Crews use this instrument rarely, so a few lines on how to fit and read it should be on the instrument itself.

- Place: the back of an upright painted aluminium tube, 35 mm outside diameter.
- Two metal plates above and below leave 62 mm of free height.
- The text needs at least 30 mm of height and 14 mm of width, measured round the tube.
- No further holes may be made in the tube, which is sealed.
- It gets rain, sun, -30 to +50 °C and gloved hands rubbing over it.

We'll need 300 each year.

With no holes allowed, the label has to be stuck on, and then the main danger is an edge that lifts. I use half-hard 1050 aluminium only 0.3 mm thick and roll it to the tube's radius before it is applied. It keeps that shape, so the adhesive doesn't have to hold it bent.

The foil is 34 mm high and wraps 52 degrees, which is 17.5 × 0.91 = 16 mm round the tube. That holds the text and leaves gaps to both plates. The corners have a 2 mm radius, since a sharp corner is where a glove would start to peel it. Blanks are laser cut from sheet, so a change of wording or size needs no new tool.

The model, in CadQuery:

```python
"""Instruction foil."""

import cadquery as cq

COLUMN_D = 35
FOIL = (206, 34, 52, 0.3)
LABEL_R = 2
tube_d = COLUMN_D
sizes = FOIL

_, height, wrap, t = sizes
sheet = (
    cq.Workplane("XZ")
    .moveTo((tube_d + t) / 2, 0)
    .rect(t, height)
    .revolve(wrap, (0, 0, 0), (0, 1, 0))
    .edges("%LINE and (not |Z)")
    .fillet(LABEL_R)
)

result = sheet
```
